A robot joint reads its motor's angle from a magnetic ring on the rotor shaft. This part carries that ring, and steadies a slow cable tube that comes through the shaft.

Measure from the ring's sensed face towards the motor:
- The ring is 44.5 outside, 30 inside and 3.5 thick. Its air gap is only 0.4, so its axial place matters.
- The shaft's tail is 16.48 in diameter, from 7.2 to 12.2, where a shoulder ends it.
- The tube's bearing is 18 outside and 4 wide, from 2.5 to 6.5. It must be free to slide.
- A second ring of 29 mm turns inside the first, from 0 to 2, and must stay clear.
- A fixed brake has a bore of 23 and ends at 6.7.

It turns at up to 4,000 rpm. The yearly need is 650.

Both bores and the ring's pilot must run true to one another, so this is a turned piece. Aluminium is light and does not disturb the ring's magnetic field.

A sleeve of 22 mm fits inside the brake with 0.5 to spare all round. Its front end, at 12.2, butts on the shaft's shoulder, and that sets the air gap without shims. Behind the brake the sleeve widens into a disc of 38 mm, 2.2 thick, which keeps 1 mm off the brake. The ring rests on the disc's face and centres on a pilot of 29.98 that is 1 mm long. The pilot ends at 2.5, so the inner ring passes it with 0.5 of air. Both fits are loose by 0.02, so the sleeve is glued to the shaft's tail and the ring to the disc. No glue may reach the bearing's seat.

The bearing's seat is 18.02 wide and 4.5 deep. That leaves the bearing free to slide, with 0.5 behind it for differences in length.

CAD program (CadQuery, mm):

```python
"""Encoder hub."""

import cadquery as cq

CLOSE_FIT = 0.02
BRAKE_ROOM = 20
TUBE_BEARING_OUT = 18
TUBE_BEARING_W = 4
SHAFT_TAIL = 16.5
DISC_L = 6.5
RING_GAP = 1.3                              # from the board to the encoder rings: 0.9 of sensor and 0.4 of air
MOTOR_RING = (30, 44.5)
MOTOR_RING_T = 3.5
OUTPUT_RING_HUB = 2.5


def turned(profile):
    """Revolves corners (radius, z) about the z axis."""
    return cq.Workplane("XZ").polyline(profile).close().revolve(360, (0, 0), (0, 1))


def make_encoder_hub():
    # on the rotor shaft's tail, about the rings' face: it carries the motor's ring outside and the cable tube's bearing inside, which floats in it
    front, rear = BRAKE_ROOM - RING_GAP - DISC_L, OUTPUT_RING_HUB
    floor, back, lead = rear + TUBE_BEARING_W + 0.5, MOTOR_RING_T + 2.2, 0.3
    hole, seat, pilot = SHAFT_TAIL / 2, (TUBE_BEARING_OUT + CLOSE_FIT) / 2, (MOTOR_RING[0] - CLOSE_FIT) / 2
    return turned([(hole + lead, front), (11, front), (11, back), (19, back), (19, MOTOR_RING_T), (pilot, MOTOR_RING_T), (pilot, rear + lead), (pilot - lead, rear),
                   (seat + lead, rear), (seat, rear + lead), (seat, floor), (hole, floor), (hole, front - lead)])


result = make_encoder_hub()
```
